Spare fibre and tube in a splice enclosure has to be wound up somewhere, never tighter than a 30 mm radius, and must not spring off when the box is open. The piece for this stands on the floor over an M3 stud that rises 8.8 mm, under a knurled nut 12 mm across; from the stud it is 52 mm to the nearest tray and 70 mm to the side wall, and the cover is 41 mm above the floor. Near one of the two studs, 45.4 mm from it, stands a cable clamp's screw, whose head is 8 mm across and lies 16.3 to 19.4 mm above the floor with the clamp shut. Two go in each enclosure, 8,000 a year, and the plastic must be UL 94 V-0.

The bend limit gives the drum: a radius of 30 mm at the foot, widening with 1 degree of draft to 30.35 at the rim, so no turn can be tighter than allowed. It is 20 mm high.

Four tabs, each 14 mm wide, reach out to 42 mm at the rim. They keep the coils from lifting off, stay 10 mm clear of the tray, and leave gaps through which fibre is laid in.

The spool is injection moulded in V-0 ABS. It is hollow, with 2 mm walls and a 2 mm floor, so that it cools evenly and the nut sits inside on the floor with room for fingers. One stud in a 3.4 mm hole holds it, since the drum is round. The tabs may not point just anywhere, though: the clamp screw's head comes within 41.4 mm of the stud, at their height, and a tab turned towards it would overlap it by 0.6 mm. So the spool is set with its tabs at 45 degrees to the walls of the case, which leaves over 7 mm beside the head, and held there while the nut is tightened.

The mould parts at the rim. The drum widens towards it and draws out cleanly, and no flash line crosses the surface that the fibres touch.

The model, in OpenSCAD:

```openscad
// Spool.

$fn = 96;

CLEAR_3 = 3.4;                          // M3 clearance hole
WALL = 2;
DRAFT = 1;
SPOOL_R = 30;
SPOOL_H = 20;
SPOOL_TAB_R = 42;
SPOOL_TAB_W = 14;
eps = 0.01;

module tab() {
    translate([0, 0, SPOOL_H - WALL])
        linear_extrude(WALL)
            offset(r = 4) offset(delta = -4)
                square([2 * SPOOL_TAB_R, SPOOL_TAB_W], center = true);
}

module cavity() {
    r = WALL / 2;
    steps = 24;
    top = SPOOL_H + eps;
    // centre of the fillet between floor and drafted wall
    cx = SPOOL_R - WALL + r * tan(DRAFT) - r / cos(DRAFT);
    cz = WALL + r;

    rotate_extrude()
        polygon(concat(
            [[0, WALL]],
            [for (i = [0 : steps])
                let (a = -90 + i * (90 - DRAFT) / steps)
                [cx + r * cos(a), cz + r * sin(a)]],
            [[SPOOL_R - WALL + (top - WALL) * tan(DRAFT), top], [0, top]]
        ));
}

module spool() {
    difference() {
        union() {
            cylinder(h = SPOOL_H, r1 = SPOOL_R, r2 = SPOOL_R + SPOOL_H * tan(DRAFT));
            tab();
            rotate([0, 0, 90]) tab();
        }
        cavity();
        translate([0, 0, -eps])
            cylinder(h = WALL + 2 * eps, d = CLEAR_3);
    }
}

spool();
```
